The display of a compressor's controller needs a pane in front of it. It should let the lit digits through and hide the circuit board around them.

The controller's moulded front has a shallow seat for the pane: 58.2 x 83.2 mm, corner radius 2.6 mm, 0.6 mm deep, with a 0.5 mm radius where its walls meet its floor. Behind the seat a window of 51 x 76 mm, on the same centre, opens to the display. Nothing stands in front of the pane.

It is wiped with a rag and touched by oily fingers, indoors, at up to 40 °C. Nothing else loads it. We build 800 controllers a year with one pane each.

Tinted acrylic hides the board and passes the light of the digits. It is laser-cut from sheet, which needs no tool at 800 a year and leaves a clean edge.

That edge shows, because the pane is 1 mm thick in a 0.6 mm seat and stands 0.4 mm proud. At 57 x 82 mm it has 0.6 mm of play on each side at the seat's mouth, and its 2 mm corners clear the seat's 2.6 mm ones. The radius round the floor takes 0.5 mm of that play, so the pane lies flat only within 0.1 mm of the middle and must be centred as it is glued. Round the 51 x 76 mm window a 3 mm border remains for glue.

The part in FreeCAD (millimetres):

```python
"""Controller window."""

import FreeCAD as App
import Part
from FreeCAD import Vector

WINDOW = (57, 82)
WINDOW_T = 1
RADIUS = 2

# A rectangle with round corners
window = Part.makeBox(*WINDOW, WINDOW_T, Vector(-WINDOW[0] / 2, -WINDOW[1] / 2, 0))
corners = [e for e in window.Edges if abs(e.BoundBox.ZLength - WINDOW_T) < 0.01]
result = window.makeFillet(RADIUS, corners)

Part.show(result)
```
